A tall sheet-metal cover stands against a steel frame at the end of a doorway. Its back is open. Two of these parts, one low and one high, cross the open back and hold the cover to the frame.

- The cover is 172 wide inside, with walls of 2 mm steel, and weighs about 15 kg.
- The frame is a flat plate 6 thick, touching the cover's open back.
- The frame has a 9 mm hole for each part, 43 mm from the cover's centreline, on the side away from the doorway.
- An M8 × 16 bolt comes through that hole from behind the frame.
- Once the cover is in place, no hand or tool reaches inside it.
- Indoor use; 24 a year.

Since nobody can hold a nut inside the closed cover, the part has to carry the thread itself. The bolt has 10 mm left after the 6 mm frame. An 8 mm strap uses 8 of them, one full diameter of M8, and lets the tip show by 2 mm.

The strap is 172 long, so it fits between the cover's walls and is welded in there. It is 40 wide, leaving 16 mm of steel above and below the thread.

It is S235, which welds readily to the thin sheet. The blank is laser cut, and the hole is drilled and tapped M8 at 43 mm from the middle. The thread is masked when the welded cover is powder coated.

The part in OpenSCAD (millimetres):

```openscad
// Cover strap.

$fn = 96;

SHEET = 2;  // the cover's walls
END_COVER_Y = -717;
END_COVER_W = 176;
END_BOLT_Y = -760;
STRAP_W = 40;
STRAP_T = 8;

eps = 0.01;

// Across the end cover's open back
module cover_strap() {
    length = END_COVER_W - 2 * SHEET;

    difference() {
        translate([-STRAP_T, -length / 2, -STRAP_W / 2])
            cube([STRAP_T, length, STRAP_W]);

        translate([-STRAP_T - eps, END_BOLT_Y - END_COVER_Y, 0])
            rotate([0, 90, 0])
                cylinder(d = 8, h = STRAP_T + 2 * eps);
    }
}

cover_strap();
```
